- Drives an encoder from the gear of a slewing ring, to read a steering angle of ±103 degrees.
- Ring gear: module 4, 120 teeth, 20 degree pressure angle, 48 mm high. The encoder's axis is 280 mm from the ring's.
- Encoder shaft: 10 mm in diameter and 20 mm long, pointing down from a shoulder. It has a 3 x 3 x 14 mm key, sunk 1.8 mm, and an M3 thread in its end.
- The shoulder is 7 mm below the top of the ring's teeth.
- It transmits only the encoder's friction, but it must not slip on the shaft: a lost angle stops the vehicle.
- Grease and workshop dust. 160 pieces a year.

Centre distance and module settle the teeth: 2 x 280 / 4 - 120 = 20. That gives 6:1, so the full swing is about 3.4 turns of the encoder, and 20 teeth can be hobbed without undercut.

The load is next to nothing, so C45 without hardening will do. The blank is turned from bar, then hobbed, broached and blackened. The teeth are 15 mm wide, well inside the ring's 48.

A hub of 24 mm diameter rises 13 mm above them to the shaft's shoulder. With it the bore grips the shaft over its full 20 mm and covers the whole key, which makes slipping impossible. The hub is far smaller than the tooth roots, so the hob runs out freely.

From below, a counterbore of 16 mm, 7.5 deep, takes a washer and the M3 screw that pull the pinion up against the shoulder.

The model, in CadQuery:

```python
"""Encoder pinion. Keyed; a screw and washer hold it up against the shaft's shoulder."""

import math
import cadquery as cq

RING_MODULE = 4
ENCODER_TEETH = 20
ENCODER_SHAFT = 10
SENSE_FACE = 15
SENSE_HUB = (24, 13)
SENSE_SINK = (16, 7.5)
SENSE_KEY = (3, 14, 1.8)
BACKLASH = 0.15


def polar(r, angle):
    return r * math.cos(math.radians(angle)), r * math.sin(math.radians(angle))


def keyway(shaft, key):
    """DIN 6885: the floor of the hub's keyway, from the axis."""
    return shaft / 2 + key[0] - key[2] + 0.3


def spur(module, teeth):
    """Hobbed 20 degree involute teeth with a gap on +X."""
    alpha, pitch, tip_round = math.radians(20), module * teeth / 2, 0.3 * module
    base, deep = pitch * math.cos(alpha), 1.25 * module - tip_round
    half_gap = math.pi * module / 4 + BACKLASH / 2
    side = half_gap - deep * math.tan(alpha) - tip_round / math.cos(alpha)

    def root(slope):
        run = deep * math.tan(slope)
        x, y = pitch - deep - tip_round * math.cos(slope), run + tip_round * math.sin(slope)
        return math.hypot(x, y), math.degrees(math.atan2(y, x) + (side - run) / pitch)

    def flank(r):
        angle = math.acos(base / r)
        return r, math.degrees(half_gap / pitch + math.tan(angle) - angle - math.tan(alpha) + alpha)

    half = [root(0), root(math.radians(42)), root(math.pi / 2 - alpha), flank(pitch), flank(pitch + module)]
    step = 360 / teeth
    tooth = [*half, (pitch + module, step / 2), *[(r, step - a) for r, a in half[::-1]], (half[0][0], step)]
    points = [polar(r, a + step * i) for i in range(teeth) for r, a in tooth]
    outline = cq.Workplane("XY").moveTo(*points[0])
    for i in range(0, len(points), 2):
        outline = outline.threePointArc(points[i + 1], points[(i + 2) % len(points)])
    return outline.close()


d, h = SENSE_HUB
result = (
    spur(RING_MODULE, ENCODER_TEETH)
    .extrude(SENSE_FACE)
    .faces(">Z")
    .workplane(origin=(0, 0, 0))
    .circle(d / 2)
    .extrude(h)
    .faces(">Z")
    .workplane(origin=(0, 0, 0))
    .hole(ENCODER_SHAFT)
    .faces("<Z")
    .workplane(origin=(0, 0, 0))
    .hole(*SENSE_SINK)
    .cut(
        cq.Workplane("XY").box(
            keyway(ENCODER_SHAFT, SENSE_KEY), SENSE_KEY[0], SENSE_FACE + h, centered=(False, True, False)
        )
    )
)
```
